At each end of a roller conveyor a chain turns round a sprocket, and fingers must be kept out of that nip. The part sits on the end of an 80 × 80 mm aluminium rail, whose centre is the datum; the rail's core takes an M12 screw. On the rail stands a 100 mm channel that carries the rollers, and on that a hood whose top is 149 mm above the datum. Rail, channel and hood are cut off flush. Along the outer side other fittings begin about 41 mm from the end. On the other side the rollers begin about 40 mm from it, and a guard plate, whose face lies 27.5 mm from the rail's centre, walls the chain off from them to within 0.5 mm of the end. The cover must come off with one tool for chain work and must not turn on its screw. Four hundred a year are needed, for a dry hall.

A sheet-metal tray, open at top and bottom, does this: a flat face across the end and two flanges that reach back along the sides. I fold it from 2 mm DC01, with two bends and no welding.

Inside it is 85 mm wide, 2.5 mm clear of the 80 mm rail on each side, so it slips on over saw burrs. The face runs from 38 mm below the rail's centre to 149 mm above, level with the hood, which closes the whole height of the chain's turn. The flanges reach back 34 mm, and they stop short of the fittings and the rollers. On the outer side the gap of 2.5 mm is too narrow for a finger to get round the edge. On the roller side the flange stands 15 mm off the guard plate, so a finger can get behind it; there the plate keeps it from the chain, and must be in place.

One M12 screw through a 13.5 mm hole holds the cover. If it is pushed sideways at the top, a flange meets the rail and stops it turning. Zinc plating is enough for a dry hall.

The part in CadQuery (millimetres):

```python
"""End cover. Shuts the chain's nip at the conveyor's end; its screw goes into the rail's core."""

import cadquery as cq

CLEAR = {3: 3.4, 4: 4.5, 5: 5.5, 6: 6.6, 8: 9, 10: 11, 12: 13.5}
PROFILE = 80
CHANNEL_H = 100
HOOD_T = 2
HOOD_RISE = 7


def channel(x, width, z0, z1, r):
    """A block from x = -34 to x, with its two upright edges at x rounded."""
    return (
        cq.Workplane("XY", origin=(-34, 0, z0))
        .box(x + 34, width, z1 - z0, centered=(False, True, False))
        .edges("|Z and >X")
        .fillet(r)
    )


y = PROFILE / 2 + 2.5
z0, z1 = 2 - PROFILE / 2, PROFILE / 2 + CHANNEL_H + HOOD_RISE + HOOD_T

cover = (
    channel(2, 2 * (y + 2), z0, z1, 4)
    .cut(channel(0, 2 * y, z0, z1, 2))
    .cut(cq.Workplane("YZ").circle(CLEAR[12] / 2).extrude(2))
)

result = cover
```
